This free-running wheel carries the rear of a 550 g toy and also swings a decorative leg. Its axis is 24 mm above the floor. Distances are from the toy's middle plane. A bearing of 8.3 mm bore, split at axle height and closed from above, spans 27 to 31.4 mm; nothing else holds the wheel sideways. The 4 mm steel axle has a flat 1.5 mm off centre and ends at 37 mm. Outside the wheel, an upright channel in the leg, 4.8 mm wide, spans 40.5 to 48.5 mm. The leg pivots 32 mm above the axle and should swing 10° to each side. A child who forces the leg can put 140 N on whatever drives it. 200,000 wheels a year, one piece for left and right.

One ABS moulding does three jobs: wheel, bearing journal and crank.

- **Wheel:** 48 mm across and 8 mm wide, with rounded edges. A 2.6 mm web closes the outer face and hides the axle's end. Six ribs behind it stiffen the disc.
- **Journal:** 8 mm across. A 10.6 mm flange runs behind the bearing and a shoulder in front of it, so the closed bearing keeps the wheel on without a clip.
- **Bore:** D-shaped, 4.06 mm, a hand fit in one position only.
- **Crank pin:** 5.5 mm off centre, since 32 × sin 10° = 5.6. It is 4.4 mm thick and 5 mm long.

The pin is the weak spot. Pressed 1 mm from its root, 140 N gives 140 × 1/8.4 = 17 MPa; pressed at mid length it would reach 42 MPa, the yield of ABS. The channel has to bear near the root, and this needs a pull test.

The model, in FreeCAD:

```python
"""Rear wheel."""

import math
import FreeCAD as App
import Part
from FreeCAD import Vector

UP = Vector(0, 0, 1)
RIB = 1.8
LEAST_DRAFT = 0.55
LEAD = 0.3
WHEEL_R, WHEEL_IN, WHEEL_OUT = 24, 32, 40
WELL_Y = 31.4
TYRE_SEAT = 21.5
SPOKES = 6
WHEEL_WEB = 2.6
AXLE_D = 4
AXLE_FLAT = 1.5
AXLE_HALF = 37
SLIP = 0.06
HUB_D, HUB_END, HUB_FLANGE, BEARING_Y = 8, 25.3, 10.6, 27  # a wheel's flange runs behind its bearing
REAR_CRANK, CRANK_PIN, CRANK_LONG = 5.5, 4.4, 5


def revolved(points):
    """A round body on the z axis, through (radius, height) points."""
    points = [Vector(r, 0, z) for r, z in points]
    return Part.Face(Part.makePolygon(points + points[:1])).revolve(Vector(0, 0, 0), UP, 360)


def turned(at, *profile):
    """A round body on the line up from at, through (diameter, distance) pairs."""
    body = revolved([(0, profile[0][1]), *((d / 2, z) for d, z in profile), (0, profile[-1][1])])
    return body.translated(Vector(*at))


def drafted(d, length, draft):
    return d + 2 * length * math.tan(math.radians(draft))


def block(x0, x1, y0, y1, z0, z1):
    return Part.makeBox(x1 - x0, y1 - y0, z1 - z0, Vector(x0, y0, z0))


def d_bore(z0, z1, round_for):
    """A slip fit on the axle, from a round mouth at z0 up to z1, with its flat on +y."""
    d = AXLE_D + SLIP
    mouth = turned((0, 0, z0), (d + 2 * LEAD, 0), (drafted(d, round_for, LEAST_DRAFT), LEAD), (d, LEAD + round_for), (2 * AXLE_FLAT - 0.2, 0.9 + round_for))
    rod = Part.makeCylinder(d / 2, z1 - z0 - round_for, Vector(0, 0, z0 + round_for))
    return rod.cut(block(-d, d, AXLE_FLAT + SLIP / 2, d, z0, z1)).fuse(mouth)


def rectangle(x0, x1, width, z):
    y = width / 2
    return Part.makePolygon([Vector(x0, -y, z), Vector(x1, -y, z), Vector(x1, y, z), Vector(x0, y, z), Vector(x0, -y, z)])


middle, inner, flange = (WHEEL_IN + WHEEL_OUT) / 2, TYRE_SEAT - RIB, HUB_FLANGE / 2

rings = [(r + dr, WHEEL_OUT - dz) for r in (15.5, 19) for dr, dz in ((-0.7, 0), (0, 0.4), (0.7, 0))]
tread = [*rings, (WHEEL_R - 0.1, WHEEL_OUT), (WHEEL_R, middle), (WHEEL_R - 0.1, WHEEL_IN), (inner + 1.8, WHEEL_IN)]
disc = revolved([(0, WHEEL_OUT), *tread, (tread[-1][0] - 0.3, WHEEL_OUT - WHEEL_WEB), (flange + 0.2, WHEEL_OUT - WHEEL_WEB), (flange + 0.1, WELL_Y + LEAD), (HUB_D / 2, WELL_Y + LEAD),
                 (HUB_D / 2, BEARING_Y - 0.3), (flange - LEAD, BEARING_Y - 0.35), (flange, BEARING_Y - 0.6), (flange - 0.05, HUB_END), (0, HUB_END)])
disc = disc.makeFillet(2, [e for e in disc.Edges if isinstance(e.Curve, Part.Circle) and abs(e.Curve.Radius - WHEEL_R + 0.1) < 0.01])

# spokes, drafted 1 degree towards their free edge
top, bottom = WHEEL_OUT - 1.5, WHEEL_IN + 1
start, end = HUB_D / 2 + 0.5, inner + 2.5
taper = (top - bottom) * math.tan(math.radians(1))
spoke = Part.makeLoft([rectangle(start, end, 1.3, top), rectangle(start + taper, end - taper, 1.3 - 2 * taper, bottom)], True, True)
spokes = [spoke.rotated(Vector(0, 0, 0), UP, 30 + i * 360 / SPOKES) for i in range(SPOKES)]

crank_pin = turned((REAR_CRANK, 0, WHEEL_OUT), (CRANK_PIN, 0), (CRANK_PIN - 0.15, CRANK_LONG - 0.6), (CRANK_PIN - 1.2, CRANK_LONG))
disc = disc.fuse(spokes + [crank_pin]).removeSplitter()
disc = disc.cut(d_bore(HUB_END, AXLE_HALF + 0.5, 5)).removeSplitter()

result = disc
Part.show(result)
```
